Wanted: the fitting from which one rope of a child's swing hangs under a wooden beam. 4,000 a year.

From the beam's underside upward there are 89 mm of pine with a 10 mm hole, a 2.5 mm washer and a 3/8-16 UNC lock nut 11.5 mm high. Against the underside lies a 3.42 mm steel plate, 40 mm square with a 16 mm hole. The fitting is welded to it, and the plate's tab stands in a second hole in the beam, which keeps the fitting from turning.

A snap hook of 9 mm wire hangs below. The opening at its top is 13 mm, its lower end is 44 mm wide, and it rocks 90 degrees fore and aft. A nylon lining has to fit between hook and fitting.

Loads are 1,000 N straight down once, and 368 N down together with 368 N sideways at every full swing, reversing. It hangs outdoors, over a child's head.

Reversed bending decides this piece. The hook pulls 368 N sideways, 37.5 mm under the shoulder, so 13.8 Nm reaches the shank. On 9.525 mm that is 163 MPa if the nut is slack. A weld there would crack, so a closed eye, shoulder and shank are drop forged in one from S355. The shank, shoulder face and thread are then turned.

The eye's wire is as thick as the shank, which leaves room for nylon inside the 13 mm hook. Its lowest wire is 39 mm below the shoulder, so a level hook, 22 mm to each side of its middle, clears the plate by about 15 mm.

The 30 mm shoulder is pulled up tight by the nut and takes most of the bending off the shank. A cone with 3 mm blends leads from it into the eye. The shank's root also has a 3 mm radius, which fits in the plate's 16 mm hole. At 109 mm long, the shank ends 2.6 mm beyond the nut. The finish is zinc flake, thin enough for the thread; it goes on after the plate is welded to the shoulder's rim.

The part in build123d (millimetres):

```python
"""Eye bolt. Origin: the eye's lowest wire. Closed eye, shoulder and shank are one forging, so that no weld carries the rope."""

from math import acos, degrees
from build123d import *

ROD = 9.525
SHANK_L = 109
ROOT_R, TIP_CHAMFER = 3, 1  # the shank's root is rounded against fatigue
EYE_R, EYE_DROP = 15, 39  # the drop runs from the shoulder's face to the eye's lowest wire
SHOULDER_D, SHOULDER_RIM, SHOULDER_H, SHOULDER_R, NECK_R = 30, 4, 13, 1.5, 3  # a cone that blends into the eye
HOOK_WIRE, HOOK_L, HOOK_W, HOOK_EYE = 9, 90, 44, 13  # snap hook DIN 5299 C
GATE_AT = 8
GATE_L = 40
BUSH_D, BUSH_ARC = HOOK_EYE - 0.5, 270  # across its back; degrees round the eye, up both sides to the shoulder
BUSH_RISE, BUSH_LIP = 1.5, 1  # its round back lies above the wire's middle, which leaves 3 to wear; its lips reach below it
EYE_AXIS = Axis((0, 0, EYE_R), (0, 1, 0))
HOOK_SMALL_R, HOOK_LARGE_R = (HOOK_EYE + HOOK_WIRE) / 2, (HOOK_W - HOOK_WIRE) / 2
HOOK_SPAN = HOOK_L - HOOK_WIRE - HOOK_SMALL_R - HOOK_LARGE_R
HOOK_TAPER = 90 - degrees(acos((HOOK_LARGE_R - HOOK_SMALL_R) / HOOK_SPAN))
GATE_PLACE = Rot(-HOOK_TAPER, 0, 0) * Pos(0, -HOOK_SMALL_R, -GATE_AT)  # at the rivet: y into the hook, z up its side
UP, DOWN = ((Align.CENTER, Align.CENTER, end) for end in (Align.MIN, Align.MAX))


def wire(path, d):
    with BuildPart() as bent:
        with BuildSketch(Plane(path @ 0, z_dir=path % 0)):
            Circle(d / 2)
        sweep(path=path)
    return bent.part


def eye_bolt(*shank):
    """Eye and shoulder, under a shank whose outline runs from the shoulder's rim to the axis as (radius, z, corner radius)."""
    outline = [(0, EYE_DROP - SHOULDER_H, 0), (SHOULDER_D / 2, EYE_DROP - SHOULDER_RIM, SHOULDER_R), *shank]
    with BuildPart() as bolt:
        with BuildSketch(Plane.XZ) as half:
            Polygon(*[corner[:2] for corner in outline], align=None)
            for r, z, radius in outline:
                if radius:
                    fillet(half.vertices().sort_by_distance((r, z))[0], radius)
        stem = revolve()
        with Locations((0, 0, EYE_R)):
            eye = Torus(EYE_R, ROD / 2, rotation=(90, 0, -90))
        fillet(new_edges(stem, eye, combined=bolt.part), NECK_R)
    return bolt.part


def make_eye_bolt():
    """Origin: the eye's lowest wire. Closed eye, shoulder and shank are one forging, so that no weld carries the rope."""
    r, tip = ROD / 2, EYE_DROP + SHANK_L
    return eye_bolt((SHOULDER_D / 2, EYE_DROP, 0), (r, EYE_DROP, ROOT_R), (r, tip - TIP_CHAMFER, 0), (r - TIP_CHAMFER, tip, 0), (0, tip, 0))


def make_bush():
    """A lining moulded into the eye and stopped by the shoulder at both ends; the snap hook rocks on its round back, sideways too."""
    with BuildSketch(Plane.YZ) as section:
        with Locations((0, BUSH_RISE)):
            Circle(BUSH_D / 2)
        Circle(ROD / 2, mode=Mode.SUBTRACT)
        split(bisect_by=Plane.XZ.offset(BUSH_LIP), keep=Keep.BOTTOM)
    with BuildPart() as bush:
        revolve(section.sketch.rotate(EYE_AXIS, -BUSH_ARC / 2), EYE_AXIS, BUSH_ARC)
    return bush.part


def make_snap_hook():
    """Origin: the middle of the small end. The gate's spring and the catch by which it shares the load lie inside the unit."""
    with BuildLine(Plane.YZ) as path:
        small = CenterArc((0, 0), HOOK_SMALL_R, HOOK_TAPER, 180 - 2 * HOOK_TAPER)
        large = CenterArc((0, -HOOK_SPAN), HOOK_LARGE_R, 180 - HOOK_TAPER, 180 + 2 * HOOK_TAPER)
        Line(small @ 1, large @ 0)
        Line(large @ 1, small @ 0)
    loop = wire(path.wire(), HOOK_WIRE)
    with BuildPart() as hook:
        add(loop)
        with Locations(GATE_PLACE * Pos(0, 0, 4.5)):
            Box(10, 10, GATE_L - 1, align=DOWN, mode=Mode.SUBTRACT)
            Box(10, 5, GATE_L + 5, align=(Align.CENTER, Align.MIN, Align.MAX), mode=Mode.SUBTRACT)
            Box(3, 5, 7, align=DOWN)
        with Locations(GATE_PLACE):
            Cylinder(1.25, HOOK_WIRE, rotation=(0, 90, 0))
    return hook.part


def make_gate():
    with BuildPart() as gate:
        with Locations((0, 0, 3)):
            Cylinder(HOOK_WIRE / 2, GATE_L + 3, align=DOWN)
            Box(3.2, 10, 8, align=DOWN, mode=Mode.SUBTRACT)
        chamfer(gate.faces().filter_by(Axis.Z).group_by(Axis.Z)[-1].edges().filter_by(GeomType.CIRCLE), 1)
        with Locations((0, 0, -GATE_L)):
            Box(10, 5, 6, align=(Align.CENTER, Align.MAX, Align.MIN), mode=Mode.SUBTRACT)
        with Locations(Plane.YZ):
            Hole(1.3)
    return gate.part


eye_bolt, bush, hook, gate = make_eye_bolt(), make_bush(), make_snap_hook(), make_gate()

r, tip = ROD / 2, EYE_DROP + SHANK_L

result = eye_bolt((SHOULDER_D / 2, EYE_DROP, 0), (r, EYE_DROP, ROOT_R), (r, tip - TIP_CHAMFER, 0), (r - TIP_CHAMFER, tip, 0), (0, tip, 0))
```
